The frame of a bench crimping press has two upright steel side plates, each 10 mm thick, whose inner faces must stand 52 mm apart. Design the piece that holds them at this distance at two places high in the frame, away from the blocks that take the crimping force; at each place both plates have a 9 mm through hole on one common axis, reached from outside, and a sheet cover between the plates passes with its inner face 11.5 mm from that axis at the tighter place. The press stands in a dry workshop, one fitter closes it by putting the second plate on last, and each press takes two of these pieces, so 600 are needed a year.

The piece has to set 52 mm and be fixed from outside through 9 mm holes. A plain round bar with an M8 thread in each end does both: each screw pulls its plate onto a flat end face, and the piece fits either way round.

- **Diameter:** 22 mm stays 0.5 mm clear of the cover. After the 0.5 mm chamfers the end face is 21 mm across, which leaves a ring 6 mm wide around the plate's hole.
- **Threads:** they are 13 mm deep. An M8 x 20 screw passes 10 mm of plate and enters 10 mm, so it clamps before it reaches the end of the thread.
- **Material:** the work is only turning, drilling and tapping, so free-cutting steel 11SMnPb30 suits it. Zinc plating keeps off rust.

The model, in build123d:

```python
"""Spacer."""

from math import radians, tan
from build123d import *

UP = (0, 0, 1)
DOWN = (0, 0, -1)
STANDS = (Align.CENTER, Align.CENTER, Align.MIN)
G18, G14 = 9.73, 13.157  # ISO 228 G1/8 and G1/4
PITCH = {3: 0.5, 4: 0.7, 5: 0.8, 6: 1, 8: 1.25, 10: 1.5, 12: 1.75, G18: 0.907, G14: 1.337}
EDGE = 0.5
GAP = 52
SPACER_D = 22
SPACER_THREAD_L = 13


def facing(point, way, x_way=None):
    """The place whose z runs that way."""
    return Plane(point, x_dir=x_way, z_dir=way).location


def bore(points, way, d, depth):
    """Flat-bottomed or through holes from points on a face."""
    with Locations(*[facing(p, way) for p in points]):
        Cylinder(d / 2, depth, align=STANDS, mode=Mode.SUBTRACT)


def sink(points, way, d, angle=90):
    with Locations(*[facing(p, way) for p in points]):
        Cone(d / 2, 0, d / 2 / tan(radians(angle / 2)), align=STANDS, mode=Mode.SUBTRACT)


def drill(points, way, d, depth):
    """Blind holes that end in the drill's point."""
    bore(points, way, d, depth)
    sink([Vector(p) + Vector(way) * depth for p in points], way, d, 118)


def core_size(d, pitch=None):
    return round(d - (pitch or PITCH[d]) + 0.01, 1)


def tap(points, way, d, depth, pitch=None):
    """Blind threads; the core hole runs three pitches further."""
    pitch = pitch or PITCH[d]
    drill(points, way, core_size(d, pitch), depth + 3 * pitch)
    bore(points, way, d, depth)


with BuildPart() as spacer:
    Cylinder(SPACER_D / 2, GAP, align=STANDS)
    chamfer(spacer.edges().filter_by(GeomType.CIRCLE), EDGE)
    tap([(0, 0, 0)], UP, 8, SPACER_THREAD_L)
    tap([(0, 0, GAP)], DOWN, 8, SPACER_THREAD_L)

result = spacer.part
```
